A caravan's nose rests on a tug through a ball joint, and this is the joint's lower half. It stands loose in a socket, so that the joint can be lifted out.

Datum is the ball's centre, z up. The ball is 34 across. The socket has a bore of 44.4 and a flat floor at z = -19.15. Four M8 screws reach in over the part, their undersides at z = 13, and keep it down. A bronze ring, 40.08 outside, goes in from above, from z = -1.35 to 12; it holds the ball down and must stay in for good. Inside the ring's foot an O-ring, 33 x 2, lies round the ball's middle, in a room 2.7 high from z = -1.35 to 1.35; this part closes that room from below.

The ball presses down with 2.94 kN and sideways with up to 2.63 kN, from any direction, while it swivels slowly in grease. Some rain gets into the socket. One per tug, 1,000 a year.

Everything here is round, so it is turned from C45 bar. Cup and ring seat are cut in one chucking, because ball and ring must share an axis.

The cup has a radius of 17.08, for 0.08 of play round the ball. It reaches from a hole of 18 at the bottom up to z = -1.35, where the ring takes over. Seen from above, that is an area of about 656 mm², so the nose weight presses with 2,943 / 656 = 4.5 MPa, which grease can stand. Below the cup at least 4.6 mm of steel remain.

Above it a bore of 40 takes the ring with 0.08 of interference. The wall there is 2 mm, and the socket is close behind it.

The outside is 44, so it drops into the socket by hand. The top lies at z = 12, 1 mm under the screws: they keep it in without clamping it. Zinc plating protects the outside.

CAD program (FreeCAD, mm):

```python
"""Ball seat."""

import math

import FreeCAD as App
import Part
from FreeCAD import Vector

THICK_PLATE = 6.35
CHANNEL_Z = 165.5
SOCKET_Z = CHANNEL_Z + THICK_PLATE
BALL_Z, BALL_R, BALL_PLAY = 191, 17, 0.08
SEAT_D, SEAT_TOP, SEAT_HOLE = 44, 203, 18
RETAINER_D = 40
SEAL_ROOM = 2.7

CUP_R = BALL_R + BALL_PLAY
_SEAT_FOOT, _SEAT_TOP = SOCKET_Z - BALL_Z, SEAT_TOP - BALL_Z
SEAT_OUTSIDE = [(SEAT_D / 2 - 0.4, _SEAT_TOP), (SEAT_D / 2, _SEAT_TOP - 0.4), (SEAT_D / 2, _SEAT_FOOT + 1), (SEAT_D / 2 - 1, _SEAT_FOOT)]
SEAL_Z = -SEAL_ROOM / 2
SEAT_INSIDE = [(RETAINER_D / 2 + 0.4, _SEAT_TOP), (RETAINER_D / 2, _SEAT_TOP - 0.8), (RETAINER_D / 2, SEAL_Z), (math.sqrt(CUP_R**2 - SEAL_Z**2), SEAL_Z),
               (SEAT_HOLE / 2, -math.sqrt(CUP_R**2 - SEAT_HOLE**2 / 4)), (SEAT_HOLE / 2, _SEAT_FOOT)]

points = [Vector(x, 0, z) for x, z in SEAT_INSIDE + SEAT_OUTSIDE[::-1]]

# The cup is an arc about the ball's centre, the rest of the outline is straight
cup_top, cup_foot = points[3], points[4]
cup_middle = (cup_top + cup_foot).normalize() * CUP_R
cup = Part.Arc(cup_top, cup_middle, cup_foot).toShape()
straight = Part.makePolygon(points[4:] + points[:4])

profile = Part.Face(Part.Wire([cup] + straight.Edges))
seat = profile.revolve(Vector(0, 0, 0), Vector(0, 0, 1), 360)

result = seat
Part.show(result)
```
